Design a passive right hand for a humanoid robot. It gestures, steadies things, and lets a load of up to 3 kg lie across the palm. It must not hurt people or break when the robot falls.

Datum: wrist yaw axis; x runs along the hand, y toward the palm's side, z toward the thumb.

- **Cuff:** ends at x 42, about 54 mm along z and 42 along y.
- **Metal core, already on the wrist:**
  - a disc 31.5 mm in diameter up to x 54.5;
  - four screw heads on it, 7 mm wide and 4 high, on a 25 mm circle, at 45° between y and z;
  - a stem tapering from 16 to 11 mm, ending at x 103.5, with a knob of 12.4 mm from x 94.5 to 99.5.
- **Load:** acts at x 85.

The hand must come off without tools, to free the core. 2,000 a year.

Soft fingers answer the falls and the people, and the core answers the load. I mould the whole hand in one piece of EPDM rubber and pull it over the stem. The load at x 85 lies over the stem, which ends at x 103.5, so metal carries it and not the fingers.

The pocket copies the core. The rubber stretches over the knob, which stands 0.7 mm proud of the stem, and closes behind it. That holds the hand on and lets it be pulled off. Four recesses take the screw heads and keep the hand from turning.

The palm starts at x 42.5, close to the cuff's size, and widens to 88 mm. About 6 mm of rubber covers the knob. Four fingers of 17 to 19 mm diameter reach x 169 to 188, with a thumb on the +z side. The fingers curve about 21 mm toward the palm at the longest tip, so that a resting object does not roll off the end.

The part in build123d (millimetres):

```python
"""Right hand."""

from collections import namedtuple
from functools import cache
from build123d import *

X = Vector(1, 0, 0)
Z = Vector(0, 0, 1)
ON_FLOOR = (Align.CENTER, Align.CENTER, Align.MIN)
Thread = namedtuple("Thread", "pitch core clear head_d head_h key")  # ISO 4762 socket cap screws
METRIC = {2: Thread(0.4, 1.6, 2.4, 3.8, 2, 1.5), 2.5: Thread(0.45, 2.05, 2.9, 4.5, 2.5, 2), 3: Thread(0.5, 2.5, 3.4, 5.5, 3, 2.5),
          4: Thread(0.7, 3.3, 4.5, 7, 4, 3), 5: Thread(0.8, 4.2, 5.5, 8.5, 5, 4), 6: Thread(1, 5, 6.6, 10, 6, 5), 8: Thread(1.25, 6.8, 9, 13, 8, 6)}
Ring = namedtuple("Ring", "bore d width")


def circle_of(count, pitch_circle, first=None):
    """Places on a bolt circle; the first lies half a step from +X unless given."""
    first = 180 / count if first is None else first
    return [Vector(pitch_circle / 2, 0).rotate(Axis.Z, first + 360 * k / count) for k in range(count)]


def turned(profile):
    """The body of revolution about Z of a closed list of (radius, z)."""
    with BuildPart() as part:
        with BuildSketch(Plane.XZ):
            Polygon(*profile, align=None)
        revolve(axis=Axis.Z)
    return part.part


def seated(at, axis, notch):
    """A place: its origin, the way that its Z points, and the way that its X points."""
    return Location(Plane(Vector(at), x_dir=Vector(notch).normalized(), z_dir=axis))


HAND_FACE = 42
HAND_COLLAR_AT = seated(X * (HAND_FACE - 1), -X, Z)
TOOL_FLANGE = Ring(16, 31.5, 7)
TOOL_FACE = -8.5
TOOL_SCREWS = circle_of(4, 25)
PALM = ((42.5, 0, 26, 19.5), (54, 0, 30, 19), (66, 0, 36, 16.5), (82, 0, 42, 14), (100, 0, 44, 12.5), (114, 0, 44, 11.5), (123, 0, 41, 9), (127, 0, 33, 4))
FINGERS = ((29, 31, 180, 9.2), (9.6, 10.3, 188, 9.3), (-10, -10.6, 183, 9.2), (-28.8, -31, 169, 8.5))  # z at the root, z and x at the tip, radius
THUMB = ((54, 10, 8, 7), (66, 23, 15, 11), (80, 37, 14.5, 11), (94, 50, 12, 10), (108, 59, 10.3, 9.3), (122, 64, 9, 8.5), (130, 66, 6.8, 6.5), (134, 66.5, 2.5, 2.5))
FINGER_ROOT, CURL_FROM, CURL_RADIUS = 104, 90, 230
HAND_PLATE, HAND_STEM, HAND_KNOB = 5, (16, 11, 49), 0.7  # of the core; stem: diameter at root and tip, length


def curl(x):
    return -max(x - CURL_FROM, 0) ** 2 / (2 * CURL_RADIUS)


def hand_limb(rows):
    with BuildPart() as part:
        for x, z, wide, thick in rows:
            with BuildSketch(Plane((x, curl(x), z), x_dir=Z, z_dir=X)):
                Ellipse(wide + 0.01, thick)
        loft()
    return part.part


def finger_rows(root, tip, end, r):
    sizes = ((0, 0.8), (0.2, 1), (0.4, 1), (0.6, 0.97), (0.78, 0.92), (0.9, 0.86), (0.97, 0.62), (1, 0.25))
    return [(FINGER_ROOT + (end - FINGER_ROOT) * t, root + (tip - root) * t, r * k, r * k) for t, k in sizes]


@cache
def hand_skin():
    limbs = [hand_limb(rows) for rows in (PALM, THUMB, *(finger_rows(*f) for f in FINGERS))]
    with BuildPart() as part:
        for limb in limbs:
            add(limb, clean=False)
    return part.part


def hand_stem_line():
    """The rubber hand is pulled on over the knob at the tip."""
    root, r, tip = TOOL_FACE - HAND_PLATE, HAND_STEM[1] / 2, TOOL_FACE - HAND_PLATE - HAND_STEM[2]
    return [(TOOL_FLANGE.d / 2, root), (HAND_STEM[0] / 2, root), (r, tip + 10), (r + HAND_KNOB, tip + 9), (r + HAND_KNOB - 0.1, tip + 4), (r - 2, tip), (0, tip)]


def hand_pocket():
    """The room in the hand for flange and core. The four screw heads keep it from turning."""
    with BuildPart() as part:
        add(turned([(0, 20), (TOOL_FLANGE.d / 2 + 0.6, 20), *hand_stem_line()]))
        with Locations(*[p + Z * (TOOL_FACE - HAND_PLATE - METRIC[4].head_h) for p in TOOL_SCREWS]):
            Cone(METRIC[4].head_d / 2, METRIC[4].head_d / 2 + 0.7, 37.5, align=ON_FLOOR)
    return part.part


@cache
def make_left_hand():
    skin, core = hand_skin(), hand_pocket().moved(HAND_COLLAR_AT)
    with BuildPart() as part:
        add(skin, clean=False)
        add(core, clean=False, mode=Mode.SUBTRACT)
    return part.part


left = make_left_hand()

with BuildPart() as part:
    add(left.mirror(Plane.XZ), clean=False)

result = part.part
```
